- In a film slitter a fork-shaped sensor watches the film's edge. This part hangs it from a round bar across the machine.
- The operator slides it by up to 500 to suit the film's width, and locks it by hand without tools.
- Bar: chromed steel, 39.95 across. Its axis is the datum.
- Sensor: 0.28 kg, with a flat base of 76 × 30 and two M5 threads, 13 deep. They lie 170 below the bar, 11 and 41 behind it.
- A roller 120 across turns beside it, with its axis 106 behind and 48 below the bar. The part must pass it when slid inward.
- At the widest film, 45 remain between the sensor's base and the side frame.
- Dry hall, 10 to 40 °C; 30 a year.

A flat arm does the whole job: bar at one end, sensor at the other. It is laser cut from 20 mm C45, then bored and drilled, and it takes less than half of the 45 mm beside the frame.

The eye is 36 in radius round a 40 bore, which slides on the bar with 0.05 play. Over a length of 20 that lets the sensor swing by 0.05 / 20 × 172 = 0.4 mm, until a star knob takes it up. The knob's M8 thread runs through the 16 mm of wall on the front, away from the roller.

The lower end is 28 in radius and has two 5.5 holes, 30 apart, for the sensor's screws. Between the two ends the arm's straight edge passes the roller with 4 mm to spare. A wider arm would soon touch it.

The model, in build123d:

```python
"""Sensor carrier."""

import math
from build123d import *

CLEAR = {4: 4.5, 5: 5.5, 6: 6.6, 8: 9, 10: 11, 12: 13.5, 16: 17.5, 20: 22}  # ISO 273
AXLE_D = 40
SENSOR_BAR = (1134, 990)
SENSOR_AT = (1160, 820)


def polar(r, angle, about=(0, 0)):
    return about[0] + r * math.cos(math.radians(angle)), about[1] + r * math.sin(math.radians(angle))


def heading(start, end):
    return math.degrees(math.atan2(end[1] - start[1], end[0] - start[0]))


def row(pitch, count):
    return [pitch * (k - (count - 1) / 2) for k in range(count)]


def middle(span):
    return (span[0] + span[1]) / 2


def length(span):
    return span[1] - span[0]


UP = (Align.CENTER, Align.CENTER, Align.MIN)


def outline(points):
    """A closed sketch through (x, y) or (x, y, corner radius)."""
    marks = []
    for before, here, after in zip(points[-1:] + points[:-1], points, points[1:] + points[:1]):
        at = Vector(*here[:2])
        if len(here) == 2:
            marks.append([at])
            continue
        a, b = (Vector(*before[:2]) - at).normalized(), (Vector(*after[:2]) - at).normalized()
        half = math.acos(a.dot(b)) / 2
        leg = here[2] / math.tan(half)
        marks.append([at + a * leg, at + (a + b).normalized() * (here[2] / math.sin(half) - here[2]), at + b * leg])
    with BuildSketch() as sketch:
        with BuildLine():
            for mark, following in zip(marks, marks[1:] + marks[:1]):
                if len(mark) == 3:
                    ThreePointArc(*mark)
                if (mark[-1] - following[0]).length > 1e-6:
                    Line(mark[-1], following[0])
        make_face()
    return sketch.sketch


def lever_shape(*eyes):
    """Circles (x, y, r) joined in turn by their tangents."""
    with BuildSketch() as sketch:
        for a, b in zip(eyes, eyes[1:]):
            way, spread = heading(a, b), math.degrees(math.acos((a[2] - b[2]) / math.dist(a[:2], b[:2])))
            add(outline([polar(a[2], way - spread, a), polar(b[2], way - spread, b), polar(b[2], way + spread, b), polar(a[2], way + spread, a)]))
        for x, y, r in eyes:
            with Locations((x, y)):
                Circle(r)
    return sketch.sketch


def boss(d, z, points=((0, 0),), mode=Mode.ADD):
    with Locations(*[(x, y, middle(z)) for x, y in points]):
        Cylinder(d / 2, abs(length(z)), mode=mode)


def drill(d, z, points=((0, 0),)):
    boss(d, z, points, Mode.SUBTRACT)


def cross_drill(d, depth, way, points, mode=Mode.SUBTRACT):
    with Locations(*[Location(Plane(origin=p, z_dir=way)) for p in points]):
        Cylinder(d / 2, depth, align=UP, mode=mode)


def raised(sketch, z, mode=Mode.ADD):
    extrude(Plane.XY.offset(z[0]) * sketch, amount=length(z), dir=(0, 0, 1), mode=mode)


eye = (SENSOR_AT[0] - SENSOR_BAR[0], SENSOR_AT[1] - SENSOR_BAR[1])
with BuildPart() as carrier:
    raised(lever_shape((0, 0, 36), (*eye, 28)), (0, 20))
    drill(AXLE_D, (0, 20))
    drill(CLEAR[5], (0, 20), [(eye[0] + y, eye[1]) for y in row(30, 2)])
    cross_drill(8, 40, (-1, 0, 0), [(0, 0, 10)])

result = carrier.part
```
